This plate tops the positioner of an eye laser, moves crosswise and carries the 190 kg head. Datum: its underside, midway between four carriages; x right, y rear. We need 250 a year.

- Carriages: x ±110, y ±170, each with four M6 threads on a 35 square.
- The drive below rises 19.5 above the datum, is 72 wide and sweeps x −290 to 85. Its nut block, 84 wide, pushes at x 152 with up to 1,400 N either way, on a screw whose axis runs 9 below the datum.
- On top, to be located repeatably: the laser pivot's upright, 20 thick, x −26, y −397 to 178; two gussets round (150, −380) and (160, −310), turned 8°.
- Also on top: former at x 228; side frames at x ±315; bench posts at (60, −312), (25, 358), (235, 138); laser driver at (−180, 288); pumps and terminals near x −200.
- Harness passes at (−100, 95). Its clamp hangs under the plate on two M4 screws, at (44, 117) and (56, 117).
- Cover ribs bear at y −459 and 460.
- A lowered arm hangs 32 kg about 400 ahead of the front carriages.

Flat faces above and below matter most here, because carriages and uprights both bolt to them. So I cut the plate from 25 mm aluminium and face both sides to 20.

The drive would need a taller stage if the plate passed over it. Instead it runs in a slot 106 wide, from x −295 to 152. The slot's milled end is the nut block's seat, with two M8 threads at mid-thickness. The screw's axis runs 19 below them, so the thrust also tilts the block. At worst it pulls, and the block tips about its top edge, 9 above the threads: 1,400 × 28 / 9 = 4,400 N on the two screws together. They clamp with some 15,000 N each, so the seat stays shut.

The lowered arm gives 32 × 9.81 × 0.4 = 126 N m. Across the slot 353 mm of width is left: 126,000 / (353 × 20² / 6) = 5.4 MPa. Strength is no issue.

Upright and gussets are screwed from below, with heads sunk 9 mm to clear the stage. Reamed holes, 8 mm for the upright and 6 mm for the gussets, take their locating pins. Carriage screws are sunk 7 mm from above. The outline, 800 by 919, reaches the cover ribs at front and rear.

CAD program (build123d, mm):

```python
"""Head plate. The axes run as in the brief, but the brief's datum lies at x 0, y 482, z 775 here."""

import math
from typing import NamedTuple
from build123d import *

HALF_W, DEPTH = 410, 965  # the front panel lies on y = 0
DRUM_Z = 995
DRUM_SEAMS = (-298, -98, 228)
FRAME_X = 340
FRAME_T = 3
FRAME_INSET = 23
BOSS_X = 315
BASE_Z, PLATE_T = 100, 20
FLOOR_Z = BASE_Z + PLATE_T
COLUMN_Y = 560
RACK_Y = 250
RACK_TOP_Z = 600
RACK_T = 4
LEAD_HOLE = 50
CORD_GRIP_AT = (-59, 135)
STROKE, LIFT_DRAWN = 75, -75  # each way from the middle; the lift stands at its lower end
RAIL_GAUGE = 340
RAIL_SEAT = 2
CARRIAGE_H = 40
CARRIAGE_HOLES = 35
CARRIAGE_SPAN = 220
STAGE_GAP = CARRIAGE_H - RAIL_SEAT
STAGE_H = STAGE_GAP + PLATE_T
SCREW_Z = 29
NUT_AHEAD = 152
NUT_BLOCK = (42, 84)
HOUSING_L = 80
SERVO_LENGTHS = (175, 135)
DECK_Z = 679
MID_Y = 482
LIFT_RAIL_Z = 405
HEAD_Z = DECK_Z + 2 * STAGE_H  # top of the head plate
WINDOW_W = 106
TRAVERSE_SCREW_X = 293
PIVOT_X = -36
SHOULDER_AT = (200, 50, 1228)
SHOULDER_TURN = 8
GUSSETS_AT = (45, 115)
BENCH_Z = 845
BENCH_POST_H = 30
BENCH_BEAM_X = 25
SOURCE_MOUTH_Y = 590
PIPE_GAP = 40
MOUNT_HALF = 45
PITCH = {3: 0.5, 4: 0.7, 5: 0.8, 6: 1, 8: 1.25, 12: 1.75, 16: 2}
TAP_DRILL = {3: 2.5, 4: 3.3, 5: 4.2, 6: 5, 8: 6.8, 12: 10.2, 16: 14}
CLEARANCE = {3: 3.4, 4: 4.5, 5: 5.5, 6: 6.6, 8: 9}
COUNTERBORE = {3: 6.5, 4: 8, 5: 10, 6: 11, 8: 15}
CAP = "ISO4762"
DOWEL = "ISO2338"
LOW, HIGH, CUT = (Align.CENTER, Align.CENTER, Align.MIN), (Align.CENTER, Align.CENTER, Align.MAX), Mode.SUBTRACT
RIGHT, LEFT, REAR, FRONT, UP, DOWN = (1, 0, 0), (-1, 0, 0), (0, 1, 0), (0, -1, 0), (0, 0, 1), (0, 0, -1)


def place(origin, z=UP, x=None):
    return Plane(origin, x_dir=x, z_dir=z).location


def point(frame, *at):
    return tuple((frame * Pos(*at)).position)


def way(frame, direction=UP):
    return tuple(Vector(point(frame, *direction)) - frame.position)


def grid(xs, ys):
    return [(x, y) for x in xs for y in ys]


def both(size, middle=0):
    return middle - size / 2, middle + size / 2


def outline(*corners):
    """A polygon; a third number rounds that corner."""
    with BuildSketch() as sketch:
        Polygon(*[corner[:2] for corner in corners], align=None)
        for corner in corners:
            if len(corner) > 2:
                fillet(sketch.vertices().sort_by_distance((*corner[:2], 0))[0], corner[2])
    return sketch.sketch


def rectangle(xs, ys, radius=0):
    corners = [(xs[0], ys[0]), (xs[1], ys[0]), (xs[1], ys[1]), (xs[0], ys[1])]
    return outline(*[(*corner, radius) if radius else corner for corner in corners])


class Screws(NamedTuple):
    """Like screws: each seat is where a head bears, with the shank along its -z; grip is what they clamp."""
    d: int
    length: int
    grip: float
    seats: list
    head: str = CAP

    def at(self, *frames):
        return self._replace(seats=[frame * seat for frame in frames for seat in self.seats])

    def only(self, first, last):
        return self._replace(seats=self.seats[first:last])


def seats(direction, level, spots):
    """Seats that face along a main axis at that level; spots give the other two coordinates, in the order x, y, z."""
    k = [abs(v) for v in direction].index(1)
    return [place((*spot[:k], level, *spot[k:]), direction) for spot in spots]


def clear(screws, sink=0):
    """Clearance holes, and counterbores if the heads are sunk."""
    with Locations(*[seat * Pos(0, 0, 0.5) for seat in screws.seats]):
        Cylinder(CLEARANCE[screws.d] / 2, screws.grip + 1, align=HIGH, mode=CUT)
    if sink:
        with Locations(*screws.seats):
            Cylinder(COUNTERBORE[screws.d] / 2, sink, align=LOW, mode=CUT)


def thread_depth(screws):
    return math.ceil(screws.length - screws.grip + 2 * PITCH[screws.d])


def tap(screws, through=0):
    """Tapped holes, through so much metal or blind with room under the tap."""
    with Locations(*[seat * Pos(0, 0, 0.5 - screws.grip) for seat in screws.seats]):
        Cylinder(screws.d / 2, through + 1 if through else thread_depth(screws) + 0.5, align=HIGH, mode=CUT)
        if not through:
            Cylinder(TAP_DRILL[screws.d] / 2, thread_depth(screws) + math.ceil(2 * PITCH[screws.d]) + 0.5, align=HIGH, mode=CUT)


def dowels(d, length, places, out=None, turn=0):
    """Each place lies in the joint face. The dowel is pressed into the piece under it, and stands out by half its length or by out. turn lays its y toward the joint's other fit."""
    return Screws(d, length, out or length / 2, [spot * Rot(0, 0, turn) for spot in places], DOWEL)


def ream(pins, through=0):
    """Holes that go one diameter past the dowels' ends, or through so much metal."""
    with Locations(*[seat * Pos(0, 0, through or pins.grip + pins.d) for seat in pins.seats]):
        Cylinder(pins.d / 2, 2 * through or pins.length + 2 * pins.d, align=HIGH, mode=CUT)


LIFT = place((0, COLUMN_Y, LIFT_RAIL_Z), FRONT, UP)
TRAVERSE = place((0, MID_Y, DECK_Z), UP, REAR)
CROSS = Pos(0, MID_Y, DECK_Z + STAGE_H)
STAGES, DRAWN = (LIFT, TRAVERSE, CROSS), (LIFT_DRAWN, 0, 0)
DRIVES = (LIFT * Pos(-20, 0, SCREW_Z), TRAVERSE * Pos(-52, -TRAVERSE_SCREW_X, SCREW_Z), CROSS * Pos(0, 0, SCREW_Z))
TABLES = [stage * Pos(drawn, 0, 0) for stage, drawn in zip(STAGES, DRAWN)]
NUTS = [drive * Pos(NUT_AHEAD + drawn, 0, 0) for drive, drawn in zip(DRIVES, DRAWN)]
CARRIAGE_SPOTS = grid(both(CARRIAGE_SPAN), both(RAIL_GAUGE))
TURNED = Pos(*SHOULDER_AT[:2]) * Rot(0, 0, -SHOULDER_TURN)


class Case(NamedTuple):
    size: tuple
    places: list
    screws: Screws


def case(size, places, d=4, length=12, foot=3):
    across = both(size[1] - 30) if d > 4 else [0]
    return Case(size, places, Screws(d, length, foot, seats(UP, foot, grid(both(size[0] + 4 * d), across))))


def beam_case(size, *ys):
    """Its screws stand beside the beam's pipes."""
    return Case(size, [along_y(BENCH_BEAM_X, y, BENCH_Z) for y in ys], Screws(4, 12, 3, seats(UP, 3, list(zip(both(size[0] + 16), both(28))))))


def along_y(x, y, z):
    return Pos(x, y, z) * Rot(0, 0, 90)


RACK_FRONT, RACK_REAR = RACK_Y, RACK_Y + RACK_T
BEAM_LINE = (26, 20, 26, 20, 133, 40)  # the units' lengths, from the source on; the first monitor reads the energy while the shutter is shut
PIPES_Y = [SOURCE_MOUTH_Y - sum(BEAM_LINE[:k]) - PIPE_GAP * (k + 0.5) for k in range(len(BEAM_LINE))]
UNITS_Y = [y - (PIPE_GAP + length) / 2 for y, length in zip(PIPES_Y, BEAM_LINE)]
PUMP_X, SUCTION_LINE = (-235, -165), ("Vacuum pump", "Vent valve", "Liquid trap")  # one line to each port
CASES = {
    "Isolating transformer": case((180, 170, 150), [along_y(0, 730, FLOOR_Z)], 6, 16, 5),
    "Backup battery": case((170, 120, 170), [along_y(215, 715, FLOOR_Z)], 6, 16, 5),
    "Planning computer": case((340, 130, 200), [Pos(0, 390, FLOOR_Z)], 6, 16, 5),
    "Earth bar": case((70, 22, 16), [along_y(250, 520, FLOOR_Z)], length=10),
    "Cord grip": case((46, 46, 18), [Pos(*CORD_GRIP_AT, FLOOR_Z)], length=10),
    "Motor drive": case((130, 40, 90), [place((x, RACK_FRONT, 490), FRONT, UP) for x in range(-140, 141, 70)], 4, 2 * RACK_T, RACK_T),
    "Contactor": case((70, 45, 80), [place((-130, RACK_FRONT, 300), FRONT, UP)], 4, 2 * RACK_T, RACK_T),
    "Base terminals": case((90, 50, 60), [place((-55, RACK_FRONT, 300), FRONT, UP)], 4, 2 * RACK_T, RACK_T),
    "Head terminals": case((90, 50, 60), [Pos(-205, 575, HEAD_Z)]),
    "Power supply": case((218, 105, 63.5), [place((0, RACK_REAR, z), REAR, RIGHT) for z in (390, 530)], 4, 2 * RACK_T, RACK_T),
    "Laser source": case((300, 260, 150), [along_y(135, 745, BENCH_Z)], 6, 16, 5),
    "Attenuator": beam_case((BEAM_LINE[0], 44, 70), UNITS_Y[0]),
    "Energy monitor": beam_case((BEAM_LINE[1], 44, 64), UNITS_Y[1], UNITS_Y[3]),
    "Shutter": beam_case((BEAM_LINE[2], 44, 70), UNITS_Y[2]),
    "Beam expander": beam_case((BEAM_LINE[4], 50, 72), UNITS_Y[4]),
    "Steering mirrors": beam_case((BEAM_LINE[5], 44, DRUM_Z - MOUNT_HALF - 0.5 - BENCH_Z), UNITS_Y[5]),
    "Scan controller": case((150, 130, 90), [Pos(175, 480, BENCH_Z)]),
    "Laser driver": case((260, 160, 200), [along_y(-180, 770, HEAD_Z)], 6, 16, 5),
    "Vacuum pump": case((80, 50, 62), [along_y(x, 370, HEAD_Z) for x in PUMP_X]),
    "Vent valve": case((24, 30, 45), [along_y(x, 280, HEAD_Z) for x in PUMP_X]),
    "Liquid trap": case((36, 40, 42), [along_y(x, 215, HEAD_Z) for x in PUMP_X]),
}


def case_screws(*names):
    sets = [CASES[name].screws.at(*CASES[name].places) for name in names]
    return sets[0]._replace(seats=[seat for screws in sets for seat in screws.seats])


CARRIAGE_SCREWS = Screws(6, 20, 13, seats(UP, STAGE_GAP + 13, grid(both(CARRIAGE_HOLES), both(CARRIAGE_HOLES))))
STAGE_CARRIAGE_SCREWS = CARRIAGE_SCREWS.at(*[Pos(*spot) for spot in CARRIAGE_SPOTS])
NUT_BLOCK_SCREWS = Screws(8, 55, NUT_BLOCK[0], seats(LEFT, -NUT_BLOCK[0], grid(both(66), [STAGE_GAP + PLATE_T / 2 - SCREW_Z])))


def and_left(screws):
    """With their mirror images on the left side."""
    flip = lambda v: (-v[0], v[1], v[2])
    return screws._replace(seats=screws.seats + [place(flip(tuple(seat.position)), flip(way(seat))) for seat in screws.seats])


SIDE_FRAME_SCREWS = Screws(6, 12, FRAME_T, seats(UP, HEAD_Z + FRAME_T, grid([BOSS_X], (290, 580, 850))))
FLAT_PITCH = 6.5
CLAMP_LANES = ((0, 19), (FLAT_PITCH, 19), (13.5, 10), (13.5, 28))
LIFT_LOOP_Y = RACK_Y - CLAMP_LANES[0][1]
CLAMPS = [place((-186, RACK_Y, RACK_TOP_Z - 16), FRONT, DOWN), place((-FRAME_X, LIFT_LOOP_Y, 485), RIGHT, DOWN),
          place((-10, 370, DECK_Z), UP, FRONT), place((-100, 400, DECK_Z + STAGE_GAP), DOWN, FRONT),
          place((60, MID_Y + 50, CROSS.position.Z), UP, RIGHT), place((50, MID_Y + 140, HEAD_Z - PLATE_T), DOWN, RIGHT)]
CLAMP_SCREWS = Screws(4, 20, 12, seats(UP, 12, grid(both(12), [23])))
BULKHEAD_X = (PIVOT_X, PIVOT_X + PLATE_T)
UPRIGHT_SCREWS = Screws(8, 25, 11, seats(DOWN, HEAD_Z - 11, grid([sum(BULKHEAD_X) / 2], (105, 250, 400, 620)) + grid([DRUM_SEAMS[2]], (105, 235))))
GUSSET_FEET = Screws(8, 25, 11, seats(DOWN, HEAD_Z - 11, grid((-85, -28), [0])))
GUSSET_PLACES = [TURNED * Pos(0, y, 0) for y in GUSSETS_AT]
BULKHEAD_DOWELS = dowels(8, 24, seats(UP, HEAD_Z, grid([sum(BULKHEAD_X) / 2], (160, 570))), 14)
GUSSET_DOWELS = dowels(6, 20, seats(UP, HEAD_Z, grid((-70, -43), [0])), turn=90)
BENCH_SPOTS = [(60, 170), (25, 840), (235, 620)]
BENCH_SCREWS = Screws(8, 55, 11 + BENCH_POST_H, seats(UP, BENCH_Z - 9, BENCH_SPOTS))


def table_side(k):
    """What a stage needs of the plate that it moves."""
    clear(STAGE_CARRIAGE_SCREWS.at(TABLES[k]), sink=7)
    tap(NUT_BLOCK_SCREWS.at(NUTS[k]))


HEAD_HOLE = (-100, MID_Y + 95)  # where the harness rises through the head plate

with BuildPart() as plate:
    with BuildSketch(Plane.XY.offset(HEAD_Z)):
        add(rectangle(both(2 * HALF_W - 20), (FRAME_INSET, DEPTH - FRAME_INSET), 10))
        add(rectangle((-HOUSING_L - SERVO_LENGTHS[1] - STROKE - 5, NUT_AHEAD), both(WINDOW_W, MID_Y), 8), mode=CUT)
        with Locations(HEAD_HOLE):
            Circle(LEAD_HOLE / 2, mode=CUT)
    extrude(amount=-PLATE_T)
    table_side(2)
    clear(UPRIGHT_SCREWS, sink=9)
    clear(GUSSET_FEET.at(*GUSSET_PLACES), sink=9)
    for screws in (and_left(SIDE_FRAME_SCREWS), BENCH_SCREWS, case_screws("Laser driver")):
        tap(screws, through=PLATE_T)
    tap(case_screws(*SUCTION_LINE, "Head terminals"))
    tap(CLAMP_SCREWS.at(CLAMPS[5]))
    ream(BULKHEAD_DOWELS, through=PLATE_T)
    ream(GUSSET_DOWELS.at(*GUSSET_PLACES), through=PLATE_T)

result = plate.part
```
